Close the underside of a robot mop's round drive unit, so that hair and dirt stay out and the axle stays in. Heights are above the floor, x runs along the axle, and the origin is the unit's centre.
- It fits inside a skirt of 111.2 mm bore, whose lower edge is at 4 mm.
- Four screw posts end at 16 mm, at (±27, ±25), for 2.6 × 8 tapping screws driven from below.
- Tyres: 32.6 mm across, 10 mm wide, centred at x ±42; axle at 16 mm.
- Two square axle bushes, x ±30.8 to ±33.8, have their undersides at 13.2 mm and must be held up. The wheels hang on them when the robot is lifted, under 0.5 N.
- The gearbox sump reaches down to 6.2 mm at the centre.
- Floor clearance at least 3 mm. 100,000 a year.

Between the floor and the gearbox sump there is room only for a thin plate. I mould it in ABS, 1.6 mm thick, with its underside level with the skirt at 4 mm; 0.6 mm remains under the sump. The rim leaves about 0.2 mm to the skirt.

Each wheel passes through a slot of 13 by 32 mm. Walls 1.2 mm thick rise round the slots to 10 mm and stop hair that leaves the tyre below that height. Even there the fitted tyre clears the slot's ends by 0.9 mm. They don't keep out all hair: what clings to the tyre is carried past their top, and can still wind round the axle, 6 mm higher. It has to be cleared from time to time, with the disc's four screws out and the disc off.

Beside each slot a rib stands up to 13.2 mm and shuts the bush into its seat.

The posts above are 12 mm higher than the underside, too far for an 8 mm screw from below. Four hollow pillars therefore rise to 16 mm, with the screw heads sunk in wells on a 1.6 mm floor; 6.4 mm of screw is left to grip.

The part in build123d (millimetres):

```python
"""Bottom disc."""

from math import radians, tan
from build123d import *

WALL, RIB, DRAFT = 2, 1.2, 0.7
CLEAR = 2.9
LEAD_IN = 0.3


def mirrored(x, y):
    return [(x, y), (-x, y), (-x, -y), (x, -y)]


WHEEL_D = 32
TYRE_WIDE = 10
TRACK = 84
AXLE_Z = WHEEL_D / 2
HUB_X = 35.1
AXLE_BUSH = 5.4
AXLE_BUSH_LONG = 3
AXLE_BUSH_X = HUB_X - 1.3
SEAT_DROP = 0.08  # the weight keeps the axle at the top of its bushes, so these lie that much lower
SKIRT_R = 57.6
SKIRT_Z = 4
DISC_SCREWS = mirrored(27, 25)
WELL_FLOOR = 1.6
DISC_T = 1.6


def lean(height, angle=DRAFT):
    return abs(height) * tan(radians(angle))


def cones(points, z0, d0, z1, d1, mode=Mode.ADD):
    (z0, d0), (z1, d1) = sorted([(z0, d0), (z1, d1)])
    with Locations(*[(x, y, (z0 + z1) / 2) for x, y in points]):
        if d0 == d1:
            Cylinder(d0 / 2, z1 - z0, mode=mode)
        else:
            Cone(d0 / 2, d1 / 2, z1 - z0, mode=mode)


def bosses(points, root, tip, d, mode=Mode.ADD):
    """Round posts, d across at the tip and drafted toward the root; subtracted, they are cored holes."""
    cones(points, root, d + 2 * lean(tip - root), tip, d, mode)


def bores(points, mouth, floor, d, lead=LEAD_IN):
    """Straight pin holes with a lead-in at the mouth."""
    cones(points, mouth, d, floor, d, Mode.SUBTRACT)
    if lead:
        cones(points, mouth, d + 2 * lead, mouth + (lead if floor > mouth else -lead), d, Mode.SUBTRACT)


def block(xs, ys, root, tip, mode=Mode.ADD, turn=0, draft=DRAFT):
    """A rib or pocket that spans xs and ys at its tip and is drafted toward its root, turned about the z axis."""
    sections = []
    for z, more in ((root, 2 * lean(tip - root, draft)), (tip, 0)):
        with BuildSketch(Plane.XY.offset(z).rotated((0, 0, turn))) as section:
            with Locations((sum(xs) / 2, sum(ys) / 2)):
                Rectangle(abs(xs[1] - xs[0]) + more, abs(ys[1] - ys[0]) + more)
        sections.append(section.sketch)
    loft(sections, ruled=True, mode=mode)


def about(middle, width):
    return (middle - width / 2, middle + width / 2)


def disc_wells(mode):
    bosses(DISC_SCREWS, SKIRT_Z, AXLE_Z - WELL_FLOOR, 5.8, mode)


top, shield = SKIRT_Z + DISC_T, SKIRT_Z + 6
with BuildPart() as disc:
    bosses([(0, 0)], SKIRT_Z, top, 2 * (SKIRT_R - WALL - 0.25))
    for side in (-1, 1):  # wheel slots, with shields against hair, and a rib that holds each axle bush up in its fork
        slot = about(side * (TRACK / 2 - 0.5), TYRE_WIDE + 3)
        block((slot[0] - RIB, slot[1] + RIB), about(0, WHEEL_D + 2 * RIB), top, shield)
        block((side * (AXLE_BUSH_X - AXLE_BUSH_LONG), side * (AXLE_BUSH_X + 0.5)), about(0, RIB), top, shield - 0.5)
        block((side * (AXLE_BUSH_X - AXLE_BUSH_LONG - 1), side * (AXLE_BUSH_X - 1.2)), about(0, RIB + 0.2), top, AXLE_Z - SEAT_DROP - AXLE_BUSH / 2)
        block(slot, about(0, WHEEL_D), shield, SKIRT_Z, Mode.SUBTRACT)
    bosses(DISC_SCREWS, top, AXLE_Z, 9)
    disc_wells(Mode.SUBTRACT)
    bores(DISC_SCREWS, AXLE_Z - WELL_FLOOR, AXLE_Z, CLEAR, 0)

result = disc.part
```
